- Holds the disc spring that preloads a screw's rear bearing against a load cell's hub.
- Measure from the hub's rear face, rearward, on the axis.
- Hub: 38 mm across, bore 24 H7. A 3 mm pin stands 2 mm out of it, 15.5 off the axis, to stop rotation.
- Round the hub, soft silicone over strain gauges lies level with its face; nothing may press on it. The surrounding bore is 54 mm.
- Spring: 40 x 20.4 x 1, fitted height 1.4. Behind it, a shim 40 x 28 x 2, then a bearing of 42 mm outside whose front is at 6.0. This bearing must float.
- A 19 mm spacer turns through the middle.
- Load: 1 kN steady, and 10 kN towards the hub when a stuck tool is pulled free.
- 300 a year.

Everything here but the pin's hole is round and concentric, so the seat is turned in one piece from 42CrMo4.

A 23.97 mm spigot centres it in the hub. The face behind is only 37 mm across for the first millimetre, so the wider cup stands clear of the silicone. That face bears about 580 mm², and a 10 kN pull gives 17 MPa.

The spring's floor is 2.6 mm behind the hub. With spring at 1.4 and shim at 2, the bearing's front comes to 6.0. The floor is held within 0.04 mm, because it sets the spring's height.

Spring and shim share a 40.6 mm guide, 2.5 mm deep, which centres them even while the spring is free and 2.3 high. A sloped lead-in opens from there to 42.3 mm, where the bearing floats with 0.15 mm all round.

The pin's hole goes right through the floor; the spring covers it. The 20 mm bore clears the turning spacer by 0.5 mm.

CAD program (CadQuery, mm):

```python
"""Spring seat."""

import cadquery as cq

LEAD_IN = 0.5
SLIP = 0.03
HUB_D = 38
HUB_BORE = 24
PIN_R = 15.5
THRUST_D = 42
SEAT_BORE = 20
SEAT_SPIGOT_L = 3
SEAT_PIN_D = 3.2
SPRING_SEAT_D, SPRING_SEAT_BASE, SPRING_SEAT_L, SPRING_SEAT_NECK_D, SPRING_SEAT_NECK = 47, 2.6, 13, HUB_D - 1, 1
SPRING_GUIDE_D, SPRING_GUIDE_H, FLOAT_D = 40.6, 2.5, THRUST_D + 0.3  # the guide centres spring and shim while the spring is still free
SPRING_GUIDE_LEAD = (FLOAT_D - SPRING_GUIDE_D) / 2  # its lead-in leaves no ledge to catch on


def half_section(points):
    """A turned section through (diameter, z) points."""
    return cq.Workplane("XZ").polyline([(d / 2, z) for d, z in points]).close()


def seat_spigot():
    """From a seat's bore round the spigot that centres it in the load cell's hub."""
    spigot = HUB_BORE - SLIP
    return [(SEAT_BORE, -SEAT_SPIGOT_L), (spigot - 2 * LEAD_IN, -SEAT_SPIGOT_L), (spigot, LEAD_IN - SEAT_SPIGOT_L), (spigot, 0)]


c, top, step = LEAD_IN, SPRING_SEAT_L, SPRING_SEAT_BASE + SPRING_GUIDE_H
seat = (
    half_section([*seat_spigot(), (SPRING_SEAT_NECK_D, 0), (SPRING_SEAT_NECK_D, SPRING_SEAT_NECK), (SPRING_SEAT_D - 2 * c, SPRING_SEAT_NECK), (SPRING_SEAT_D, SPRING_SEAT_NECK + c), (SPRING_SEAT_D, top - c), (SPRING_SEAT_D - 2 * c, top),
                  (FLOAT_D + 2 * c, top), (FLOAT_D, top - c), (FLOAT_D, step + SPRING_GUIDE_LEAD), (SPRING_GUIDE_D, step), (SPRING_GUIDE_D, SPRING_SEAT_BASE), (SEAT_BORE, SPRING_SEAT_BASE)])
    .revolve(360, (0, 0, 0), (0, 1, 0))
    .copyWorkplane(cq.Workplane("XY", origin=(0, 0, top)))
    .pushPoints([(PIN_R, 0)])  # the spring covers the pin
    .hole(SEAT_PIN_D)
)

result = seat
```
